- A plate that floats under a drone on four rubber dampers and carries the filming camera.
- Datum: the hub's centre; x forward.
- Dampers, with 4.5 mm necks, at x 78, y ±24 and x 22, y ±15. They hold this part 6 mm below the hub.
- Camera mount below: two 2.9 mm screws on the centre line, at x 33 and x 52.
- Two M3 nuts above, at x 67, y ±17, must be reached from below with a socket. Their screws end 0.2 mm below this part's top, and it must not touch them when it sways.
- Screw heads, 4.5 mm across, hang at this part's level at x 46.3, y ±31.5. It must not touch them when it sways.
- Load: at most 12 N at the mount, 400 g at 3 g.
- Should be stiff, so that only the rubber moves.
- Outdoor use; 10,000 a year.

Only the dampers should give. A sheet of 1.9 mm 5052-H32 does that: 12 N at the mount, over a 56 mm span between dampers, bends a 45 mm wide strip by about 0.02 mm and stresses it to about 6 MPa. The piece is flat, so one compound die pierces and blanks it, and anodising follows.

The outline follows the dampers: 62 mm wide in front, 43 mm behind. The taper between passes the hanging screw heads with about 4 mm to spare for swaying.

Plain 4.5 mm holes take the dampers' necks, and 3.3 mm holes the mount's screws. Two 10 mm holes let a socket through to the nuts, so the plate can stay on. They leave 3.5 mm round the ends of the nuts' screws, which is less room for swaying than at the heads. A 16 x 15 mm window saves about a gram.

The mount sits behind the middle of the dampers, so the rear pair carries 63 % of the load. That is a compromise.

The model, in build123d:

```python
"""Camera carrier. x and y run from the hub's centre, z from this part's underside."""

from build123d import *

TAB_SLOT_V = 17
M3_CLEAR = 3.3
MAST_U = 67
DAMPER_NECK_D = 4.5
DAMPERS = [(u, side * v) for u, v in ((78, 24), (22, 15)) for side in (1, -1)]  # in round holes of plate and carrier
CARRIER_T, CARRIER = 1.9, [(85, 31), (62, 31), (40, 21.5), (15.5, 21.5)]
CARRIER_WINDOW_U, CARRIER_WINDOW, NUT_WAY_D = 70, (16, 15), 10  # a socket reaches the mast's nuts through the carrier
FORK_U = 42.5
FORK_SCREW_X = 9.5


def rounded(points, radius):
    with BuildSketch() as outline:
        Polygon(*points, align=None)
        fillet(outline.vertices(), radius)
    return outline.sketch


def mirrored(half):
    return half + [(x, -y) for x, y in reversed(half)]


FORK_SCREWS = [(FORK_SCREW_X, 0), (-FORK_SCREW_X, 0)]
CARRIER_HOLES = [(at, DAMPER_NECK_D) for at in DAMPERS] + [((FORK_U + x, y), M3_CLEAR) for x, y in FORK_SCREWS] + [((MAST_U, side * TAB_SLOT_V), NUT_WAY_D) for side in (1, -1)]


def carrier_outline():
    with BuildSketch() as plate:
        add(rounded(mirrored(CARRIER), 4))
        with Locations((CARRIER_WINDOW_U, 0)):
            RectangleRounded(*CARRIER_WINDOW, 3, mode=Mode.SUBTRACT)
    return plate.sketch


with BuildPart() as carrier:
    extrude(carrier_outline(), CARRIER_T, dir=(0, 0, 1))
    for at, diameter in CARRIER_HOLES:
        with Locations(at):
            Hole(diameter / 2)

result = carrier.part
```
